We need the housing that holds eight sonar discs under a robot's deck; one faces forward and an identical one back, so 80 a year. Datum: the body's middle, y outward in the direction the array faces, z from the floor.

The discs look out at 10, 30, 50 and 90 degrees to each side, with their centres at z 208. Each has a 43 mm rim that bears from behind, where it is glued, and a 38.6 mm front that must show. The band closes the gap between a shelf at z 184 and the deck's underside at z 232. The shelf is 1.5 mm thick and lies inside the band, from z 184 up, with its edge 1 mm behind the band's inner face. The band fits between side walls whose inner faces are 267 apart, and they end at y 79.5. M4 screws pass through the walls at y 67.5, z 199 and 220, into nuts behind the band. The deck's edge is 213.5 out at the middle, and the band must stay under it. It may get bumped by chair legs.

Eight flat faces aim eight flat discs without any brackets. I make the band from one strip of 1.5 mm 5052: the 39 mm openings are laser-cut while it is flat, then seven bends give the angles, and it is powder coated.

Equal facets have to fill half the width: 133.5 / (cos 10 + cos 30 + cos 50) = 53.5 mm. That leaves about 5 mm beside each 43 mm rim, clear of the bends. The strip is 48 mm high, which leaves 2.5 mm above and below the rim; the shelf takes 1.5 mm of the lower gap, so 1 mm stays free there.

The tip comes out at 211.5 mm, 2 mm inside the deck's edge, so the deck meets an upright chair leg first. In front, the robot's nose runs on flush below the band to z 60, and a leg that splays towards the robot meets that before the band. At the back no panel stands flush below the band, and a leg that splays by more than 2.4 degrees (2 mm in 48) can meet the band's lower edge; there the band gives 1 mm and then bears on the shelf's edge. The ends run back to y 55.5, 24 mm behind the walls, where two plain 4.5 mm holes on each side take the screws.

The model, in CadQuery:

```python
"""Sonar band."""

from math import cos, radians, sin
import cadquery as cq

SHEET = 1.5
PLATE = 3
BEND_R = 1.5
CLEAR = {4: 4.5}
HALF_W = 135
DECK_TOP = 235
INNER_W, DECK_UNDER = HALF_W - SHEET, DECK_TOP - PLATE
APEX = 211.5
SONAR_ANGLES = (10, 30, 50, 90)
FACET = INNER_W / sum(cos(radians(a)) for a in SONAR_ANGLES)
BAND_Z = 184
SONAR_Z = 208
SONAR_OPENING = 39
BAND_SEEN, BAND_END = 79.5, 55.5  # from the body's middle: where a band goes behind the wall, and ends


def facet_corners(inset=0.0):
    """The corners of a sonar array from its right end to its left, about the body's middle."""
    corner, right = cq.Vector(0, APEX), []
    for before, after in zip((-SONAR_ANGLES[0], *SONAR_ANGLES), SONAR_ANGLES):
        middle = radians(before + after) / 2
        right.append(corner - cq.Vector(sin(middle), cos(middle)) * (inset / cos(radians(after - before) / 2)))
        corner += cq.Vector(cos(radians(after)), -sin(radians(after))) * FACET
    return [(p.x, p.y) for p in right[::-1]] + [(-p.x, p.y) for p in right[1:]]


def facet_frames():
    """The middle of each facet at the sonars' level, looking out, from right to left."""
    corners = facet_corners()
    end_y = corners[0][1] - FACET
    line = [cq.Vector(x, y, SONAR_Z) for x, y in [(INNER_W, end_y), *corners, (-INNER_W, end_y)]]
    return [
        cq.Plane(origin=(a + b) * 0.5, xDir=b - a, normal=(b - a).cross(cq.Vector(0, 0, 1)))
        for a, b in zip(line, line[1:])
    ]


BAND_SCREWS = [((BAND_SEEN + BAND_END) / 2, z) for z in (199, 220)]  # about the body's middle


def band_block(inset, radius):
    """The full block within the band's outline, set in by inset, with its bends rounded."""
    path = [(INNER_W - inset, BAND_END), *facet_corners(inset), (-INNER_W + inset, BAND_END)]
    return (
        cq.Workplane("XY", origin=(0, 0, BAND_Z))
        .polyline(path)
        .close()
        .extrude(DECK_UNDER - BAND_Z)
        .edges("|Z and (not <Y)")
        .fillet(radius)
    )


band = band_block(0, BEND_R + SHEET).cut(band_block(SHEET, BEND_R))

for frame in facet_frames():
    band = band.cut(cq.Workplane(frame).circle(SONAR_OPENING / 2).extrude(3, both=True))

band = band.cut(
    cq.Workplane("YZ").pushPoints(BAND_SCREWS).circle(CLEAR[4] / 2).extrude(HALF_W, both=True)
)

result = band
```
